Inside a lift's column a steel counterweight hangs on a belt, off its centre, and would scrape along the walls. A slide on its upper end has to guide it. Origin in the middle of the chamber, x right, y to the rear.

- Chamber: anodised aluminium, 86 x 53 mm, inside corners of radius 1.5 mm.
- Weight: 80 x 50 mm in plan, centred; its top may be tapped. Flat trim plates are stacked on the slide.
- Side forces: 25.5 N hangs 33 mm and 15 mm off the belt, on guides 83 mm apart. That gives 10 N along x and 5 N along y.
- Drag should stay near 2 N, as the arm is moved by hand.
- A rubber buffer, 12 mm in diameter, rises from the weight at (14, 18) mm and bulges when struck.
- Belt and pulley take the corner left of x = -23 mm and in front of y = -13 mm.
- No grease. Room air of 15 to 40 °C. 200 a year.

The slide must run dry on anodised aluminium with little drag. Acetal does that: at a friction of about 0.15, 15 N of side force costs 2.2 N. It is a flat shape, so it is laser-cut from 3 mm sheet. Even on its shorter side edge, 28.5 x 3 mm, 10 N presses with only 0.12 MPa.

At 85 x 52 mm it has 0.5 mm of play a side. From 15 to 40 °C acetal grows by 85 x 0.00011 x 25 = 0.23 mm, so it cannot jam. It stands 2.5 mm past the weight in x and 1 mm in y, which keeps the steel off the walls. Its outer corners have a radius of 2 mm and clear the chamber's 1.5 mm.

One corner is cut away for belt and pulley. The buffer gets an opening 16 mm wide, 2 mm more than it needs on each side, for its bulge. A closed hole of that size would just touch the rear edge, so the opening runs out there. Two 3.4 mm holes take the screws that also hold the trim plates.

CAD program (CadQuery, mm):

```python
"""Upper shoe."""

import cadquery as cq

SPINE_LEFT = -41
SPINE_RIGHT = 55
SPINE_BACK = 163
SPINE_WALL = 5
WEB_Y, WEB_T = 100, 6
BUFFER_D = 12
WEIGHT_X = 7
WEIGHT_Y = 132.5
SHOE_T = 3
SHOE_PLAY = 0.5
BUFFER_X = 14
BUFFER_Y = 18
BUFFER_ROOM = 16
CLEARANCE = 3.4
SHOE_HOLES = [(25, 10), (-25, 10)]
NOTCH_X, NOTCH_Y = -11.5 - WEIGHT_X, 126 - WEIGHT_Y  # weight and shoes pass the pulleys here


def buffer_bay(width):
    """Round a buffer of the weight at the origin, and on past the weight's back."""
    return cq.Workplane("XY").center(0, BUFFER_D / 2).slot2D(BUFFER_D + width, width, 90).extrude(SHOE_T)


x, y = (SPINE_RIGHT - SPINE_LEFT) / 2 - SPINE_WALL - SHOE_PLAY, (SPINE_BACK - 4 - WEB_Y - WEB_T) / 2 - SHOE_PLAY

corners = [(NOTCH_X, -y), (x, -y), (x, y), (-x, y), (-x, NOTCH_Y), (NOTCH_X, NOTCH_Y)]

result = (
    cq.Workplane("XY")
    .polyline(corners)
    .close()
    .extrude(SHOE_T)
    .edges("|Z")
    .fillet(2)
    .cut(buffer_bay(BUFFER_ROOM).translate((BUFFER_X, BUFFER_Y, 0)))
    .faces(">Z")
    .workplane(origin=(0, 0, SHOE_T))
    .pushPoints(SHOE_HOLES)
    .hole(CLEARANCE)
)
```
